The plate carries the motor and intermediate shaft of a two-belt drive and lets each belt be tensioned. It lies on an aluminium tray. Datum: the driven shaft's axis, x along the arm.

Tray threads: M4 at (47, ±36) and (109, ±36).
Bearing holder, from below: 30 mm body through the plate at (76.5, 23.4), flange 44, three M3 on 37 at 90°, 210° and 330°.
Motor, on top, shaft down: axis (79.4, −18.7), pilot 30 by 2.5, two M4 on 46 at 135° and 315°.

The first belt joins motor and holder under the plate and is plucked from above at (95.5, 5.5). The second runs from holder to driven shaft. They pull 122 and 293 N.

Keep clear of a 92 mm foot round the datum, a 40 mm square motor at (126, 0) with sockets on its sides out to y −28 and 26, 8 mm hexagon posts at (125, ±37), cover walls at y ±50 and 10 mm bosses at (56, ±48.5). That motor has slots too and moves 2 mm either way along x. 400 a year.

Everything here is flat outline and holes, so the plate is laser cut from 4 mm S235 and zinc plated. Only the holder's three screw holes are drilled.

Two sets of slots keep the adjustments apart. Slots along x at the four tray screws move the whole plate by 4 mm and tension the second belt. The motor's pilot hole and screw slots run along y with 2 mm of travel and tension the first, whose line is nearly along y. Moving the plate doesn't disturb the first belt.

The body is 78 × 84. A bite of 99 mm diameter leaves 3.5 mm to the foot, more than the 2 mm the plate moves either way. A 47 mm lobe backs the holder's flange where it passes the straight edge. A gap 58 wide lets the neighbouring motor and its sockets through. Its end stands 3 mm off that motor with both in mid-slot, where the belts run; slid fully towards each other, the two would touch 1 mm before their slots end. So the gap must end 2 mm further in, at x = 101 instead of 103 (−99 for −97 in ROLL_PLATE_GAP): 5 − 4 = 1 mm is then left at the worst, and 2 mm of steel beside the belt window. A 7 mm window over the first belt lets it be plucked to judge its tension.

The model, in CadQuery:

```python
"""Roll plate. The origin is the arm's joint: the driven shaft's axis, the brief's datum, is at x = -200. z = 0 lies on the tray."""

import math
import cadquery as cq

LINK = 200                                  # from the origin to the driven shaft
CLEAR = {3: 3.4, 4: 4.5, 5: 5.5, 6: 6.6, 8: 9}
PANEL_CORNER = 2
FRAME_40 = dict(side=40, corner=2, flange=5, pilot=30, pilot_h=2.5, circle=46, m=4, holes=2, shaft=8, journal=10, out=25, encoder=18.5)
BELT_PITCH = 3
FIRST_BELT = dict(length=186, width=9, teeth=(16, 48), z=283.5)
SECOND_BELT = dict(length=282, width=15, teeth=(18, 60), z=311)
IDLER_ANGLE, ROLL_MOTOR_ANGLE = 17, -86
PLATE_T, ADJUST = 4, 4                      # thickness, and the travel of the tray screws' slots; the motor's have half
ROLL_PLATE = (-161, -83, 42)
ROLL_PLATE_LOBE, ROLL_PLATE_TOWER, ROLL_PLATE_GAP = 47, 99, (-97, 29)
ROLL_SCREWS = [(x, s * 36) for x in (-153, -91) for s in (-1, 1)]
BELT_WINDOW_AT, BELT_WINDOW = (-104.5, 5.5), 7                  # the first belt is plucked through it
HOLDER_D = 30
HOLDER_CIRCLE = 37
HOLDER_START = 13
PLATE_CORNER = 5


def polar(r, angle, about=(0, 0)):
    return about[0] + r * math.cos(math.radians(angle)), about[1] + r * math.sin(math.radians(angle))


def ring(d, count, start=0, about=(0, 0)):
    return [polar(d / 2, start + 360 * k / count, about) for k in range(count)]


def centres(belt):
    """The distance between a belt's two pulleys."""
    small, large = (BELT_PITCH * z / math.pi for z in belt["teeth"])
    free = belt["length"] - math.pi * (small + large) / 2
    return (free + math.sqrt(free ** 2 - 2 * (large - small) ** 2)) / 4


QUILL_AT = (-LINK, 0)
IDLER_AT = polar(centres(SECOND_BELT), IDLER_ANGLE, QUILL_AT)
ROLL_MOTOR_AT = polar(centres(FIRST_BELT), ROLL_MOTOR_ANGLE, IDLER_AT)
ROLL_MOTOR_SCREWS = ring(FRAME_40["circle"], 2, 135, ROLL_MOTOR_AT)
HOLDER_SCREWS = ring(HOLDER_CIRCLE, 3, 180 + IDLER_ANGLE + HOLDER_START, IDLER_AT)


def roll_plate():
    """Slots along x tension the second belt, slots along y the first."""
    front, rear, half = ROLL_PLATE
    gap = (
        cq.Workplane("XY")
        .pushPoints([(ROLL_PLATE_GAP[0] + half / 2, 0)])
        .rect(half, 2 * ROLL_PLATE_GAP[1])
        .extrude(PLATE_T)
        .edges("|Z")
        .fillet(PANEL_CORNER + 1)
    )
    return (
        cq.Workplane("XY")
        .pushPoints([((front + rear) / 2, 0)])
        .rect(rear - front, 2 * half)
        .extrude(PLATE_T)
        .edges("|Z")
        .fillet(PLATE_CORNER)
        .pushPoints([IDLER_AT])
        .circle(ROLL_PLATE_LOBE / 2)
        .extrude(PLATE_T)
        .pushPoints([IDLER_AT])
        .circle(HOLDER_D / 2 + 0.15)
        .cutBlind(PLATE_T)
        .pushPoints([QUILL_AT])
        .circle(ROLL_PLATE_TOWER / 2)
        .cutBlind(PLATE_T)
        .cut(gap)
        .pushPoints([BELT_WINDOW_AT])
        .circle(BELT_WINDOW / 2)
        .cutBlind(PLATE_T)
        .pushPoints(ROLL_SCREWS)
        .slot2D(ADJUST + CLEAR[4], CLEAR[4])
        .cutBlind(PLATE_T)
        .pushPoints([ROLL_MOTOR_AT])
        .slot2D(ADJUST / 2 + FRAME_40["pilot"] + 0.3, FRAME_40["pilot"] + 0.3, 90)
        .cutBlind(PLATE_T)
        .pushPoints(ROLL_MOTOR_SCREWS)
        .slot2D(ADJUST / 2 + CLEAR[4], CLEAR[4], 90)
        .cutBlind(PLATE_T)
        .pushPoints(HOLDER_SCREWS)
        .circle(CLEAR[3] / 2)
        .cutBlind(PLATE_T)
    )


result = roll_plate()
```
